This is the plain flank of a mobile disinfection robot's body, the one without doors. Seen from outside, x is measured from its middle and heights from the floor.

The skin stands 248 mm from the robot's centre, bowed to 1,500 mm radius with 110 mm corners, from height 229 to 1,100. It meets the front and rear covers at x ±202. Corner lamps, which are UV-C tubes, need everything beyond x ±185 open between heights 258 and 1,064. Lugs glued to its inside at x ±123 hold it to decks at 246 and 1,079, and a metal tab offers an M4 thread at x 63, height 1,091.

A radar sensor, 24 × 40 mm, lies against the inside in the middle, centred at 1,041, and must see people through the skin. Expect trolleys, van straps and daily wiping. 200 a year.

The radar decides the material first: it has to look through the skin, so metal is out. ABS lets it through and survives knocks. For 200 a year I vacuum-form it over a one-sided tool, nominally 3 mm thick, and rout the edges.

The flank needs stiffening between its decks. A sunk panel does that without adding width where trolleys pass: its flat floor is 216 × 641 mm and lies 11 mm deep in the middle, from height 352 to 993. The flanks slope at 28° and the edges are rounded to 8 mm, so that the sheet can follow the tool.

The slope runs out at about 1,016 mm, just under the radar, which therefore sits on the plain bowed skin.

Lamp openings are routed out to both edges. UV-C turns bare ABS brittle, and the tubes shine on these edges and on about 13 mm of the inside next to the upright ones. Aluminium foil tape therefore covers the routed lamp edges and folds 15 mm onto the inside. It is trimmed flush with the outside, so that a wiping cloth finds no lip. The foil stays 170 mm from the radar's middle and lies behind its face, so it hides nobody. One 4.5 mm hole takes the M4 screw that draws the top edge to the tab.

CAD program (CadQuery, mm):

```python
"""Side shell."""

import math
import cadquery as cq

WALL = 3
FORMED_R = 8
BODY = (248, 241, 1500, 110)
BODY_Z = 229
BODY_TOP = 1100
SEAM_GAP = 0.3
ROUTED_R = 3.5
RECESS_HALF, RECESS_Z, RECESS_TOP, RECESS_DEPTH, RECESS_SLOPE, RECESS_R = 110, 350, 995, 11, 28, 14
SIDE_SCREW_Y = -63
SIDE_SCREW_Z = 1091
LAMP_Z, LAMP_TOP, LAMP_ANGLE, LAMP_OPENING = 258, 1064, 40, 64
CLEAR = {3: 3.4, 4: 4.5, 5: 5.5, 6: 6.6, 8: 9, 12: 12.5}


def tan(degrees):
    return math.tan(math.radians(degrees))


def corner(plan):
    """The centre of a plan's corner arc."""
    half_x, half_y, bow, r = plan
    a, b = cq.Vector(half_x - bow, 0, 0), cq.Vector(0, half_y - bow, 0)
    across = cq.Vector(0, 0, 1).cross(b - a).normalized()
    return (a + b) * 0.5 + across * math.sqrt((bow - r) ** 2 - (b - a).Length ** 2 / 4)


def bowed(plan, z=0, inset=0):
    """The outline of a plan at height z: four bowed sides and four round corners."""
    half_x, half_y, bow, r = plan
    c = corner(plan)
    to_side = (c - cq.Vector(half_x - bow, 0, 0)).normalized()
    to_end = (c - cq.Vector(0, half_y - bow, 0)).normalized()
    side, mid, end = (c + way * (r - inset) for way in (to_side, (to_side + to_end).normalized(), to_end))

    def flip(p, sx, sy):
        return sx * p.x, sy * p.y

    outline = cq.Workplane("XY", origin=(0, 0, z)).moveTo(*flip(side, 1, -1))
    for s in (1, -1):
        outline = (
            outline.threePointArc((s * (half_x - inset), 0), flip(side, s, s))
            .threePointArc(flip(mid, s, s), flip(end, s, s))
            .threePointArc((0, s * (half_y - inset)), flip(end, -s, s))
            .threePointArc(flip(mid, -s, s), flip(side, -s, s))
        )
    return outline.close()


FLANK = (BODY[1], BODY[0], *BODY[2:])  # the body's plan as seen from a side


def recess_outline(y, r):
    """The sunk panel's outline at depth y, with corners of radius r."""
    return (
        cq.Workplane("ZX", origin=(0, y, (RECESS_Z + RECESS_TOP) / 2))
        .rect(RECESS_TOP - RECESS_Z - 2 * RECESS_R, 2 * (RECESS_HALF - RECESS_R))
        .offset2D(r)
        .val()
    )


def sunk_form(plan, inset):
    """The solid under a side or rear shell's face, with its sunk panel."""
    out = RECESS_DEPTH + 5
    floor = RECESS_DEPTH + inset - plan[1]
    floor_r = RECESS_R + inset * tan(RECESS_SLOPE / 2)
    slopes = cq.Solid.makeLoft(
        [
            recess_outline(floor - out, floor_r + out / tan(RECESS_SLOPE)),
            recess_outline(floor, floor_r),
        ],
        True,
    )
    recess = cq.Workplane(obj=slopes).faces(">Y").edges().fillet(FORMED_R + inset)

    # the rim of the panel, where its slopes meet the bowed face
    rim = cq.selectors.BoxSelector(
        (-RECESS_HALF - 20, -plan[1] - 5, RECESS_Z - 40),
        (RECESS_HALF + 20, -plan[1] + inset + 8, RECESS_TOP + 40),
        boundingbox=True,
    )
    return (
        bowed(plan, BODY_Z - 40, inset)
        .extrude(BODY_TOP - BODY_Z + 80)
        .cut(recess)
        .edges(rim)
        .fillet(FORMED_R - inset)
    )


# Where two shells meet, in the middle of a corner
centre = corner(FLANK)
seam = centre + cq.Vector(1, 1, 0) * (FLANK[3] * math.sqrt(0.5))

# How far from the shell's middle the lamp openings begin
lamp_edge = centre.x + FLANK[3] * math.sin(
    math.radians(90 - LAMP_ANGLE) - math.asin(LAMP_OPENING / 2 / FLANK[3])
)

lamp_openings = (
    cq.Workplane("XZ")
    .pushPoints([(x, (LAMP_Z + LAMP_TOP) / 2) for x in (lamp_edge + 30, -lamp_edge - 30)])
    .rect(60, LAMP_TOP - LAMP_Z)
    .extrude(300)
    .edges("|Y")
    .fillet(ROUTED_R)
)

# The shell's share of the body, from seam to seam
share = (
    cq.Workplane("XY", origin=(0, -seam.y - SEAM_GAP - 50, BODY_Z))
    .rect(2 * (seam.x - 3 * SEAM_GAP), 100)
    .extrude(BODY_TOP - BODY_Z)
)

screw_hole = (
    cq.Workplane("XZ", origin=(-SIDE_SCREW_Y, -FLANK[1], SIDE_SCREW_Z))
    .circle(CLEAR[4] / 2)
    .extrude(-10)
)

result = (
    sunk_form(FLANK, 0)
    .cut(sunk_form(FLANK, WALL))
    .intersect(share)
    .cut(lamp_openings)  # foil tape covers these edges, and 15 mm of the inside along them
    .cut(screw_hole)
)
```
